Turned by a hand crank through mitre gears, this screw extends the leg of an underwater sled by 137 mm and holds it under 1 kN without a brake. A hand pushes the crank with up to 150 N, 186 mm from its axis. Take the crank's axis as datum and measure down the leg. The gear has a 14 mm bore and a 5 mm cross pin at 34 mm. A bronze housing with a 14 mm bore ends at 53.2 mm. A stop collar, 16 mm long with a 14 mm bore and a 5 mm cross pin, turns against the housing's lower face and takes the thrust; a second one limits the travel at the far end. The nut is Tr20×4 and 36 mm long. Sea water floods the leg. Twenty screws are needed a year.

The thread must cover the nut and its travel: 36 + 137 = 173 mm. It begins at 69.2 mm, right under the first collar, so its shoulder pushes the leg's load onto the collar's face and the cross pin carries none of it.

I turn the screw from 316 rod, for the sea water. Both ends are 13.96 mm, a running fit in the 14 mm bores. That is also below the thread's 15.5 mm root, so the threading tool runs out freely at both ends. The whole screw is 247 mm long.

Three 5 mm cross holes take the pins of gear and collars. The section left at a hole is about 83 mm², so even if the whole 1 kN passed through it, it would see only 12 MPa. The crank strains it more: 150 N at 186 mm is 28 N m, which puts about 75 MPa of shear on the gear's hole. Cranked that hard against the far stop, the nut pushes the collar off the thread's end with about 10 kN at a friction of 0.1, and only the pin holds it. That hole then sees about 120 MPa. Wound fully in, the nut pushes the first collar off its shoulder just as hard, and the crank's 75 MPa of shear passes that hole too: together √(120² + 3 × 75²), or about 177 MPa. 316 yields at about 205 MPa in tension and 118 MPa in shear, so the screw just holds; each collar's pin, a coiled stainless one good for about 11 kN, has little to spare.

A 4 mm lead on an 18 mm mean diameter has a slope of 0.07. Wet bronze on steel rubs with 0.1 or more, so the load cannot turn the screw.

The part in FreeCAD (millimetres):

```python
"""Lead screw. The origin lies on the crank's axis and Z points up the leg, so places down the leg are negative."""

import FreeCAD as App
import Part
from FreeCAD import Vector

Y = Vector(0, 1, 0)
Z = Vector(0, 0, 1)


def crosswise(centre, along, across, d):
    """A hole right through something that is so much across."""
    return Part.makeCylinder(d / 2, across, centre - along * (across / 2), along)


STROKE_IN, STROKE_OUT = 115, 22  # the nut's travel up and down the screw from its drawn place
SCREW_D = 20
JOURNAL_D = 14
JACK_PIN = 5
GEAR_END = 39
GEAR_PIN = 34
HOUSING_TOP = -GEAR_END - 0.2
HOUSING_T = 14
COLLAR_L = 16
SCREW_SHOULDER, SCREW_TOP = HOUSING_TOP - HOUSING_T - COLLAR_L, -13
NUT_TOP = SCREW_SHOULDER - STROKE_IN
NUT_L = 36
LOW_STOP = NUT_TOP - NUT_L - STROKE_OUT
SCREW_END, COLLARS = LOW_STOP - COLLAR_L - 2, (SCREW_SHOULDER + COLLAR_L / 2, LOW_STOP - COLLAR_L / 2)


def turned(outer):
    """The half section of a turned piece, from its outer steps (diameter, z), with z rising."""
    steps = [(0, outer[0][1]), *outer, (0, outer[-1][1])]
    points = [Vector(d / 2, 0, z) for d, z in steps]
    return Part.Face(Part.makePolygon(points + points[:1]))


def lathe_piece(outer, bores):
    piece = turned(outer).revolve(Vector(0, 0, 0), Z, 360)
    for bore in bores:
        piece = piece.cut(bore)
    return piece


JOURNAL = JOURNAL_D - 0.04
LEAD_SCREW = (((JOURNAL - 1, SCREW_END), (JOURNAL, SCREW_END + 0.5), (JOURNAL, LOW_STOP), (SCREW_D, LOW_STOP), (SCREW_D, SCREW_SHOULDER), (JOURNAL, SCREW_SHOULDER),
               (JOURNAL, SCREW_TOP - 0.5), (JOURNAL - 1, SCREW_TOP)), [crosswise(Z * z, Y, JOURNAL_D, JACK_PIN) for z in (-GEAR_PIN, *COLLARS)])

result = lathe_piece(*LEAD_SCREW)
Part.show(result)
```
